- The bearing on which a microscope's viewing head turns full circle, by hand, and stays where it is left.
- Datum: the head's lower face, z = 0, up positive.
- Head: aluminium, bore 45.00 mm and 6.3 deep. Three M3 set screws reach inward at z 3, each with a 1.5 mm nylon tip; they must hold the head on and drag as it turns.
- Arm: a cup 50.4 mm across, top face at z −4, with three M2.5 tapped holes on radius 18.7 mm, 120° apart.
- A prism hangs from the head through the ring and sweeps a circle of 29.4 mm.
- Load: the microscope lifted by its head, about 20 N.
- Greased at assembly; indoor use; 30,000 a year.

Aluminium turning in aluminium galls, so the ring is turned from 6061-T6 and hard anodised, which gives a hard, dark skin for the head to run on.

The upper part is 44.92 mm across, 0.08 mm under the head's bore, and 5.8 mm high, so it stays clear of the bore's end. The lower flange matches the cup's 50.4 mm and fills the 4 mm between cup and head, whose lower face runs on it.

A groove with sloping sides, 42 mm across at its floor, lies at z 3. The nylon tips drag on the floor. If the head is lifted, the screws meet the slopes and keep it on.

The 31 mm bore leaves the prism 0.8 mm all round. Three countersunk M2.5 holes take the screws down into the cup with their heads below the ring's top, where the head passes over them.

The part in FreeCAD (millimetres):

```python
"""Swivel ring."""

import math

import FreeCAD as App
import Part
from FreeCAD import Vector

CUP_D = 50.4
CUP_TOP = 206.5
HEAD_Z = 210.5
HEAD_BORE = 45
GROOVE_Z, GROOVE_D, RING_TOP, RING_D = 3, 42, 5.8, HEAD_BORE - 0.08
SWIVEL_RING = [
    (31, RING_TOP),
    (RING_D, RING_TOP),
    (RING_D, GROOVE_Z + 2),
    (GROOVE_D, GROOVE_Z + 0.8),
    (GROOVE_D, GROOVE_Z - 0.8),
    (RING_D, GROOVE_Z - 2),
    (RING_D, 0),
    (CUP_D, 0),
    (CUP_D, CUP_TOP - HEAD_Z),
    (31, CUP_TOP - HEAD_Z),
]


def is_outer_corner(edge):
    """Both rims of the flange, and the outer rim of the top face."""
    if not isinstance(edge.Curve, Part.Circle):
        return False
    radius, z = edge.Curve.Radius, edge.Curve.Center.z
    return abs(radius - CUP_D / 2) < 1e-4 or (
        abs(radius - RING_D / 2) < 1e-4 and abs(z - RING_TOP) < 1e-4
    )


# turned ring, with its outer corners chamfered
points = [Vector(d / 2, 0, z) for d, z in SWIVEL_RING]
profile = Part.Face(Part.makePolygon(points + points[:1]))
ring = profile.revolve(Vector(0, 0, 0), Vector(0, 0, 1), 360)
ring = ring.makeChamfer(0.2, [e for e in ring.Edges if is_outer_corner(e)])

# countersunk screw holes
bottom = CUP_TOP - HEAD_Z
sink_r = 5.7 / 2
sink_depth = sink_r  # 90 degree countersink
result = ring
for angle in (60, 180, 300):
    x = 18.7 * math.cos(math.radians(angle))
    y = 18.7 * math.sin(math.radians(angle))
    hole = Part.makeCylinder((2.5 + 0.3) / 2, RING_TOP - bottom + 2, Vector(x, y, bottom - 1))
    sink = Part.makeCone(0, sink_r, sink_depth, Vector(x, y, RING_TOP - sink_depth))
    result = result.cut(hole).cut(sink)

Part.show(result)
```
